A little past halfway along each side of a small drone's tailplane, 200 mm from its middle, the two 0.8 mm skins need something to keep them at their true section; the whole tailplane lifts about 30 N, and this place carries some 6 N of it. Measured forward from the elevator's hinge line, the space runs from a web at 5 mm to a spar plate at 75 mm. The section is symmetrical, and the skins' inner faces stand 4.8 mm from the chord plane at the web, about 7.6 mm at their highest and 7.2 mm at the spar. No cable passes here. Weight this far aft upsets the balance, and 300 pieces a year are wanted.

With 6 N to carry, the rib's job is to hold a shape. I laser-cut it from 3 mm plywood: light, easy to glue to skins, spar and web, and wide enough on edge for a glue line without a flange.

The outline follows the inside of both skins, less 0.04 mm for glue, and is 69.8 mm long. The space from web to spar is 70 mm, and a rib that filled it would leave nothing at the ends for glue or for the laser's tolerance, so this one stops 0.1 mm short at each end. Because the section is symmetrical, one cut part serves left and right.

A 26 x 8 mm slot through the middle takes out wood that does little. It leaves nearly 3 mm or more above and below, enough to keep the edges from bending between the ends, and brings the rib down to about 1.5 g.

The part in CadQuery (millimetres):

```python
"""Stab rib."""

import math
import cadquery as cq

LOWER, UPPER = -1, 1
BOND = 0.08  # glue line
END_GAP = 0.1  # at each end of the rib, for glue and the laser's tolerance
HINGE_AT = 0.73  # of the chord
EDGE = 0.6  # half the trailing edge
PLY = 3  # ribs and webs
SPAR_T = 2  # plate spars of the tips and the tail
SERVO_AHEAD = 55
TAIL_FOIL = {UPPER: (0.15, 0.14, 0.13), LOWER: (0.15, 0.14, 0.13)}
TAIL_SKIN, TAIL_SPAR_X = 0.8, -77
STAB_HALF = 350
STAB_CHORD = 150
ELEVATOR_HALF = 290
STAB_RIB_Y = 200
REAR_WEB_X = -5


def rounded_chord(chord, y, length, powers):
    return chord * (1 - (abs(y) / (length + 1)) ** powers[0]) ** powers[1]


def stab_station(y):
    """Leading edge, trailing edge, and the chord that sets the thickness."""
    chord, last = (rounded_chord(STAB_CHORD, v, STAB_HALF, (5, 0.5)) for v in (y, ELEVATOR_HALF))
    depth = STAB_CHORD * (1 - (1 - min(chord / last, 1)) ** 1.5)
    return -HINGE_AT * chord, (1 - HINGE_AT) * chord, depth


def foil_point(y, face, s, inset=0):
    """x, z on the upper or lower face at a fraction s of the chord, inset along its normal."""
    nose, tail, depth = stab_station(y)
    a, b, c = TAIL_FOIL[face]
    high = lambda u: depth * math.sqrt(u) * (1 - u) * (a * (1 - u) ** 2 + 2 * b * u * (1 - u) + c * u * u) + EDGE * u
    before, after = max(s - 0.012, 0), s + 0.012
    slope = math.atan2(high(after) - high(before), (after - before) * (tail - nose))
    return nose + s * (tail - nose) + inset * math.sin(slope), face * (high(s) - inset * math.cos(slope))


def level(y, face, x, inset=0):
    """Height of that face, or of a surface inset from it, at x."""
    low, high = 0, 1
    for _ in range(30):
        s = (low + high) / 2
        low, high = (s, high) if foil_point(y, face, s, inset)[0] < x else (low, s)
    return foil_point(y, face, s, inset)[1]


y = STAB_RIB_Y

# the section between the plate spar and the rear web, inside the skins
x0, x1 = TAIL_SPAR_X + SPAR_T + END_GAP, REAR_WEB_X - END_GAP
xs = [x0 + (x1 - x0) * (k / 12) ** 1.7 for k in range(13)]
upper, lower = (
    [(x, level(y + PLY / 2, face, x, TAIL_SKIN + BOND / 2)) for x in xs]
    for face in (UPPER, LOWER)
)

# behind a plate spar in the tail, the rib only gets a slot
slot_x, length = 14 - SERVO_AHEAD, 26
low, high = (level(y, face, slot_x + 10, TAIL_SKIN + 2.8) for face in (LOWER, UPPER))

result = (
    cq.Workplane("XZ")
    .moveTo(*upper[0])
    .spline(upper[1:], includeCurrent=True)
    .lineTo(*lower[-1])
    .spline(lower[-2::-1], includeCurrent=True)
    .close()
    .pushPoints([(slot_x, (low + high) / 2)])
    .slot2D(length, high - low)
    .extrude(PLY / 2, both=True)
)
```
